One body has to hold a robot joint's drive and carry the next section on its side. Datum: the output end face and the joint's axis; mm.

- From that end enter a seal, 182 x 7, starting at 1, and a gear stack 180 across, which stops at 68. Sixteen M6 screws on a 168 circle pull the stack inward. A 2.5 pin stands 2.5 out of its rear face, on the same circle toward the branch, and sets its turn.
- The motor behind it is 147 across. Its six leads, about 10 thick together, leave its side at 122.5, go in with it and run back beside it to a circuit board at 188, with more wires joining on the way.
- The board is serviced from the rear, under a cover with four M4 screws.
- Side socket: axis at 98, mouth 114 out, for a 163.94 spigot 17.5 long, held by twenty-four M6 countersunk screws. A 2.5 pin, 8 long, is pressed into the mouth's face on a 170.5 circle and stands 2.5 out, 15 degrees anticlockwise from the rear as one looks in; it sets the spigot's turn. The arm's cables leave through the socket. A rubber band covers the screws, flush at 180 diameter.

Torque and tilt reach 1534 N m. IP54, people nearby, as light as is sensible. 400 a year.

A barrel with a side branch and a hollow for wires is a casting's shape. At 400 a year it is sand cast in A356 round one core, then milled from three sides: output end, rear and branch. The socket's radial screw holes are drilled while the casting is indexed round the branch's axis.

The barrel is 190 mm across with 6 mm cast walls, and 5 mm round the machined 180 mm gear bore. Inside, a ledge from 68 to 82 mm stops the gear stack. Its threads are 14 mm long; for 1534 N m at a friction of 0.15 each screw clamps with 7.6 kN. Its 154 mm bore lets the motor pass, and a 14 mm slot lets the leads through.

Opposite the branch the barrel bulges by 28 mm to make room for the wires. The bulge starts 20 mm behind the output end, on a drafted step, so the mould draws cleanly.

The socket is bored to 164 mm, 18 mm deep. Its outside is cut to 177 mm, so the band lies almost flush. The rear stays open at 222 mm, with four bosses for the cover.

The arm moves near people, and two outer edges would be sharp if left plain: the bulge's, which stands up to 28 mm out at its step, and the barrel's at the output end. The pattern gives the first a 3 mm radius, and milling gives the second a 1 mm radius.

The part in build123d (millimetres):

```python
"""Large housing."""

from math import radians, sin, tan
from types import SimpleNamespace
from build123d import *

PITCH = {2.5: 0.45, 3: 0.5, 4: 0.7, 5: 0.8, 6: 1, 8: 1.25, 12: 1.75, 16: 2}
TAP_DRILL = {2.5: 2.05, 3: 2.5, 4: 3.3, 5: 4.2, 6: 5, 8: 6.8, 12: 10.2, 16: 14}
CLEAR = {2.5: 2.9, 3: 3.4, 4: 4.5, 5: 5.5, 6: 6.6, 8: 9, 12: 13.5}
SUNK_HEAD, SUNK = 2.24, 0.4  # ISO 10642 head over thread size; depth of the head under the surface
LEAD_IN = 0.5
BAND_T = 1.5
BLEND, DRAFT, CORE_ROUND = 5, 1.5, 4
STEP_ROUND, END_ROUND = 3, 1  # outer edges of the bulge's step and of the output end
OVERCUT = 0.03  # the cutters of these radii stand this far off the faces beside them, so that they cut cleanly
BOSS_LENGTH = 16
CAP_THREAD = 9
BRIM_T = 3
CAN_FLANGE = 6
GEAR_EFFICIENCY = 0.8
BALL_W = 7
SEAL_W = 7
PLATE_PILOT = 3
PLATE_T = 8
SPRING_H = 1
GEAR_PILOT = 1.5
SEAL_STEP = 2
RETAINER_NIP = 0.1
KEY_D = 2.5
KEY_L = 8
KEY_OUT = 2.5
CARRIER_PILOT = 2
SPACER_H = 3


def joint_size(**sizes):
    """A module's sizes, with the stations along its axis that follow from them."""
    m = SimpleNamespace(**sizes)
    m.ring_end = m.ring_z + m.ring_w
    if m.cup:  # the circular spline stands, and the cup drives the bearing's inner ring
        m.spline_z, m.can_z, m.pilot_d = m.ring_end, m.ring_end + m.spline_w, m.race_d
        m.wave_z, m.wave_end, m.can_pilot = m.spline_z, m.can_z - GEAR_PILOT - 1, m.pitch_d + 8
    else:  # the hat's brim stands, and the circular spline turns with the inner ring
        m.spline_z, m.can_z, m.pilot_d = m.out_z, m.ring_end + BRIM_T, m.spline_d
        m.wave_z, m.wave_end, m.can_pilot = m.spline_z + 1, m.spline_z + m.spline_w - 1, m.race_d
    m.spline_end = m.spline_z + m.spline_w
    m.dish_z = m.out_z - m.floor
    m.rated = min(m.gear_mean, int(m.motor_nm * m.ratio * GEAR_EFFICIENCY))
    m.ledge_z = m.can_z + CAN_FLANGE
    m.ledge_end = m.ledge_z + 2 * m.screw + 2
    m.floor_z = m.can_z + 2 + BALL_W
    m.stack_z = m.floor_z + 2 + m.winding
    m.lead_z = m.stack_z + m.stack + m.winding - 1.5
    m.plate_z = m.stack_z + m.stack + m.winding + 5
    m.fixed_z = m.plate_z - RETAINER_NIP
    m.snap_z = m.fixed_z + BALL_W
    m.spring_z = m.floor_z - BALL_W - SPRING_H
    m.can_end = m.plate_z + PLATE_PILOT
    m.brake_z = m.can_end + PLATE_T
    m.encoder_z = m.brake_z + m.brake_w
    m.shaft_end = m.encoder_z + 3.5
    m.rim_z = m.brake_z - CARRIER_PILOT
    m.tail_z = m.encoder_z + 10
    m.tube_end = m.tail_z + m.tail.w
    m.carrier_top = m.tube_end + 1.5
    m.board_z = m.carrier_top + SPACER_H
    m.tube_seat, m.seal_d = m.tube_d - 1, m.ring_d + SEAL_STEP
    m.plate_pcd = (m.can_d + m.stator_d) / 2
    m.reader_pcd = m.ball_bore + 24
    return m


LARGE_BOARD = SimpleNamespace(name="Large", d=126, flat=52, bore=28, pcd=108, carrier_d=117, leg_gap=54, grip=10, loop=42, motor_y=48,
                              plugs={"J1": (34, -15, 0), "J2": (34, 1, 180), "J6": (12, -46, 0), "J7": (21, -32, 0)})
LARGE = joint_size(  # axes 1 and 2
    name="Large", d=190, bulge=28, step=20, cross=98, length=222, branch_d=180, branch=114, band=18,
    cap_h=30, cap_round=5, ribs_x=20, rib_pitch=12, groove_w=6, groove_depth=4, cap_screw=4, cap_inset=8,
    wall=6, socket_d=164, rim=10, screw=6, screws=24, radial_length=16, gear_screws=16, gear_length=60, output_length=14,
    gear=50, ratio=160, gear_mean=1096, peak=1534, speed=120, pitch_d=127, spline_d=179.8, spline_w=22,
    cup=SimpleNamespace(bore=40, boss=80, boss_t=5), out_z=-8, floor=7, dish=136,
    ring_d=180, ring_z=20, ring_w=20, race_d=146, outer_pcd=168, inner_pcd=124, can_play=0.1, ledge_bore=154, seal_bore=164,
    stator_d=130, stack=37, winding=7, stator_bore=94, rotor_bore=62, motor_nm=8.2, motor_amps=46, can_d=147, lead_hole=14,
    ball_bore=50, ball_d=65, groove_d=48.8, shaft_bore=40, tube_d=35, tube_wall=2, plate_d=147, plate_screw=4,
    brake_d=94, brake_w=27, brake_pcd=82, brake_length=35, brake_nm=10, board=LARGE_BOARD,
    tail=SimpleNamespace(bore=40, d=50, w=6), dowel=(8, 14), roller_kn=(25, 47), tilt=1600,
    grams=dict(stator=1860, rotor=1100, brake=950, disc=80, gear=(400, 2090, 1350, 1250, 1900), ball=(36, 32), tail=(11, 12), rings=(70, 65)))
UP = (Align.CENTER, Align.CENTER, Align.MIN)
DOWN = (Align.CENTER, Align.CENTER, Align.MAX)
X = Vector(1, 0, 0)
Z = Vector(0, 0, 1)
FLIP = Rot(180, 0, 0)


def frame(origin, z, x):
    return Location(Plane(origin, x_dir=x, z_dir=z))


def circle_of(pcd, count, z=0, start=0, flip=False):
    """Places on a bolt circle; their z points out of the hole."""
    return [Rot(0, 0, start + k * 360 / count) * Pos(pcd / 2, 0, z) * Rot(180 * flip, 0, 0) for k in range(count)]


def radial(d, count, z, start=None):
    """Places round a cylinder; their z points outward."""
    start = 180 / count if start is None else start
    return [Rot(0, 0, start + k * 360 / count) * Pos(d / 2, 0, z) * Rot(0, 90, 0) for k in range(count)]


def on(base, places):
    return [base * place for place in places]


def drilled(places, d, depth):
    with Locations(*[place * Pos(0, 0, -depth) for place in places]):
        Cylinder(d / 2, depth + 0.5, align=None, mode=Mode.SUBTRACT)


def tapped(places, size, depth):
    """Blind threads, drilled three pitches deeper."""
    drilled(places, size, depth)
    drilled(places, TAP_DRILL[size], depth + 3 * PITCH[size])


def countersunk(places, size, depth):
    rim, hole = SUNK_HEAD * size + 2 * SUNK, CLEAR[size]
    cutter = turned([(0, -depth), (hole, -depth), (hole, (hole - rim) / 2), (rim + 0.4, 0.2), (0, 0.2)])
    with Locations(*places):
        add(cutter, mode=Mode.SUBTRACT)


def contour(profile):
    """A turned profile (diameter, z, and a chamfer or, if negative, a radius) as (point, middle of the arc that leads to it)."""
    points, path = [Vector(row[0] / 2, row[1]) for row in profile], []
    for k, (row, here) in enumerate(zip(profile, points)):
        back, ahead = (points[k - 1] - here).normalized(), (points[(k + 1) % len(points)] - here).normalized()
        if len(row) == 2:
            path.append((here, None))
        elif row[2] > 0:
            path += [(here + back * row[2], None), (here + ahead * row[2], None)]
        else:
            radius, half = -row[2], radians(back.get_angle(ahead)) / 2
            middle = here + (back + ahead).normalized() * (radius / sin(half) - radius)
            path += [(here + back * radius / tan(half), None), (here + ahead * radius / tan(half), middle)]
    return path


def half_section(profile):
    path = contour(profile)
    with BuildSketch(Plane.XZ) as section:
        with BuildLine():
            for (start, _), (end, middle) in zip(path[-1:] + path, path):
                Line(start, end) if middle is None else ThreePointArc(start, middle, end)
        make_face()
    return section.sketch


def turned(profile):
    with BuildPart() as piece:
        revolve(half_section(profile), Axis.Z)
    return piece.part


def egg(m, inset=0, z=0):
    """The barrel's section with its cable bulge."""
    with BuildSketch(Plane.XY.offset(z)) as section:
        with Locations((-m.bulge / 2, 0)):
            SlotCenterToCenter(m.bulge, m.d - 2 * inset)
    return section.sketch


def cap_screw_places(m, z):
    return [Pos(-m.bulge * (place.position.X < 0), 0, 0) * place for place in circle_of(m.d - 2 * m.cap_inset, 4, z, 45)]


def mouth(m, z=0):
    """The opening between housing and cap, less the four screw bosses."""
    with BuildSketch(Plane.XY.offset(z)) as section:
        add(egg(m, m.wall))
        with Locations(*[place * Pos(m.cap_inset / 2, 0) for place in cap_screw_places(m, 0)]):
            SlotCenterToCenter(m.cap_inset, 2 * m.cap_screw + 4, mode=Mode.SUBTRACT)
        offset(amount=-CORE_ROUND)
        offset(amount=CORE_ROUND)
    return section.sketch


def branch_mouth(m):
    return frame((m.branch, 0, m.cross), X, Z)


def socket_screws(m, d):
    """Radial screws of a socket of outside diameter d, whose mouth lies on z = 0 and looks up.
    They draw the spigot's rim against the bore; friction there carries torque and tilt."""
    return radial(d - 2 * BAND_T, m.screws, -m.band / 2)


def socket_key(m, z=0, flip=False):
    """The pin in a socket's mouth that lets the spigot home in one position only."""
    return circle_of((m.socket_d + m.branch_d) / 2 - BAND_T, 1, z, 360 / m.screws, flip)


def socket_holes(m, d, wall, mouth_at=Pos()):
    countersunk(on(mouth_at, socket_screws(m, d)), m.screw, wall)
    drilled(on(mouth_at, socket_key(m)), KEY_D, KEY_L - 1)


def gear_circle(m, z, flip=True):
    """The gear's screws; the motor's leads pass between two of them."""
    return circle_of(m.outer_pcd, m.gear_screws, z, 180 / m.gear_screws, flip)


def motor_key(m, z, flip=True):
    return circle_of(m.outer_pcd, 1, z, flip=flip)


def bulge_form(m):
    """The bulge behind its step, with the draft of the +y side and a rounded edge."""
    with BuildPart() as form:
        with BuildSketch():
            SlotCenterToCenter(2 * m.bulge, m.d + 2 * OVERCUT)
        extrude(amount=m.length)
        split(bisect_by=Plane((0, 0, m.step), z_dir=(0, -tan(radians(DRAFT)), 1)))
        fillet(form.faces().sort_by(Axis.Z)[0].edges(), STEP_ROUND)
    return form.part


def housing_skin(m):
    with BuildPart() as skin:
        extrude(egg(m), m.length)
        with BuildPart(mode=Mode.SUBTRACT):  # the bulge starts at a drafted step with a rounded edge
            Box(m.d, m.d, 2 * m.step, align=(Align.MAX, Align.MIN, Align.MIN))
            add(bulge_form(m), mode=Mode.SUBTRACT)
            mirror(about=Plane.XZ)
            Cylinder(m.d / 2, m.length, align=UP, mode=Mode.SUBTRACT)
        with BuildSketch(Plane(branch_mouth(m))):
            Circle(m.branch_d / 2)
        extrude(amount=-m.branch)
        fillet(skin.edges().filter_by(GeomType.BSPLINE).filter_by_position(Axis.X, 1, m.d), BLEND)
    return skin.part


def housing_room(m, stock=0):
    """The inside, here at finished size; a stock above 0 would leave that much on the gear bore and the socket for machining."""
    with BuildPart() as room:
        with BuildSketch(Plane(branch_mouth(m)).offset(-m.band)):
            Circle(m.socket_d / 2 + 1)
        extrude(amount=m.band - m.branch)
        with BuildSketch(Plane.XY.offset(m.step + m.wall + 2)) as pocket:
            add(egg(m, m.wall))
            Circle(m.d / 2, mode=Mode.SUBTRACT)
            Rectangle(2 * m.d, 0.6 * m.d, mode=Mode.INTERSECT)
            fillet(pocket.vertices(), 3)
        Cylinder(m.d / 2, m.ledge_end, align=UP, rotation=(0, 0, 90), mode=Mode.SUBTRACT)
        extrude(pocket.sketch, m.ledge_end - m.step - m.wall - 2)
        extrude(egg(m, m.wall, m.ledge_end), m.length - BOSS_LENGTH - m.ledge_end)
        extrude(mouth(m, m.length - BOSS_LENGTH), BOSS_LENGTH)
        Cylinder(m.ledge_bore / 2, m.ledge_end, align=UP)
        with BuildSketch(Plane.XY.offset(m.can_z)):  # way of the motor's leads through the ledge
            RectangleRounded(m.ring_d / 2 - 3, m.lead_hole, 3, align=(Align.MAX, Align.CENTER))
        extrude(amount=m.ledge_end - m.can_z)
        Cylinder(m.ring_d / 2 - stock, m.ledge_z - stock, align=UP)
        with Locations(branch_mouth(m)):
            Cylinder(m.socket_d / 2 - stock, m.band, align=DOWN)
    return room.part


m = LARGE

with BuildPart() as piece:
    add(housing_skin(m))
    add(housing_room(m), mode=Mode.SUBTRACT)
    with BuildSketch(Plane(branch_mouth(m))):  # seat of the cover band
        Circle(m.branch_d / 2 + 2 * BLEND)
        Circle(m.branch_d / 2 - BAND_T, mode=Mode.SUBTRACT)
    extrude(amount=-m.band, mode=Mode.SUBTRACT)
    Cylinder(m.seal_d / 2, 1 + SEAL_W, align=UP, mode=Mode.SUBTRACT)
    for place, bore in ((branch_mouth(m), m.socket_d), (FLIP, m.seal_d)):
        add(place * turned([(0, -2 * LEAD_IN), (bore - 2 * LEAD_IN, -2 * LEAD_IN), (bore + 4 * LEAD_IN, LEAD_IN), (0, LEAD_IN)]), mode=Mode.SUBTRACT)
    edge = m.d + 2 * OVERCUT  # the barrel's outer edge at the output end is rounded
    add(turned([(m.d - 4, -1), (m.d + 4, -1), (m.d + 4, 2), (edge, 2), (edge, -OVERCUT, -END_ROUND), (m.d - 4, -OVERCUT)]), mode=Mode.SUBTRACT)
    socket_holes(m, m.branch_d, 8, branch_mouth(m))
    drilled(gear_circle(m, m.ledge_z), m.screw, m.ledge_end - m.ledge_z)
    drilled(motor_key(m, m.ledge_z), KEY_D + 0.2, KEY_OUT + 1)
    tapped(cap_screw_places(m, m.length), m.cap_screw, CAP_THREAD)

result = piece.part
```
